Printed switch sheets, 1 to 8 mm thick, are pushed by hand against two stops at the back of a polished steel bed. Design that stop. The sheets and the bed must not be scratched.

Take the bed's centre line and the line of the sheet's rear edge as datums. Each stop sits on the bed 185 mm from the centre line. Two M4 threads wait there, 177 and 193 mm out and 10 mm behind the edge line. They run through the 6 mm plate under a 1 mm facing.

Pressing pads come down beside the stop, and can be pushed right past it while they are down. They reach 166 mm from the centre line. The raised head passes 38 mm above the bed. If the pads drag a sheet back, the push is 43 N at most. Two rigs a year, two stops each.

Black acetal suits a stop that touches printed film and a mirror-finished bed: it is softer than the steel and needs no coating. Four blocks a year are milled from bar in two set-ups.

The block is 30 x 20 x 12 mm. Its front face lies on the edge line, since the screws are 10 mm behind it. At 12 mm it stands 4 mm above the thickest panel and leaves 26 mm under the raised head. Its inner end is 170 mm from the centre line, so the outermost pad passes with 4 mm to spare.

Two 4.5 mm holes, 16 apart, take M4 cap screws. The 8 mm counterbores are 4.5 deep and hide the 4 mm heads. A 16 mm screw passes 7.5 mm of block and 1 mm of facing, and fills the plate's 6 mm of thread. The upright corners are rounded to 2 mm.

CAD program (build123d, mm):

```python
"""Sheet stop.

The origin is the middle of its underside, 185 mm from the bed's centre line and 10 mm behind the sheet's edge line.
x runs along that edge, and z up.
"""

from build123d import *

CLEAR = {3: 3.4, 4: 4.5, 5: 5.5, 10: 10.5}
SHEET_STOP, SHEET_STOP_SINK = (30, 20, 12), 4.5
BLOCK_PITCH, BLOCK_BORE = 16, 8
PAD_R = 2
size = SHEET_STOP
sink = SHEET_STOP_SINK

with BuildPart() as block:
    with BuildSketch():
        RectangleRounded(size[0], size[1], PAD_R)
    extrude(amount=size[2])
    with Locations((0, 0, size[2])), GridLocations(BLOCK_PITCH, 0, 2, 1):
        CounterBoreHole(CLEAR[4] / 2, BLOCK_BORE / 2, sink)

result = block.part
```
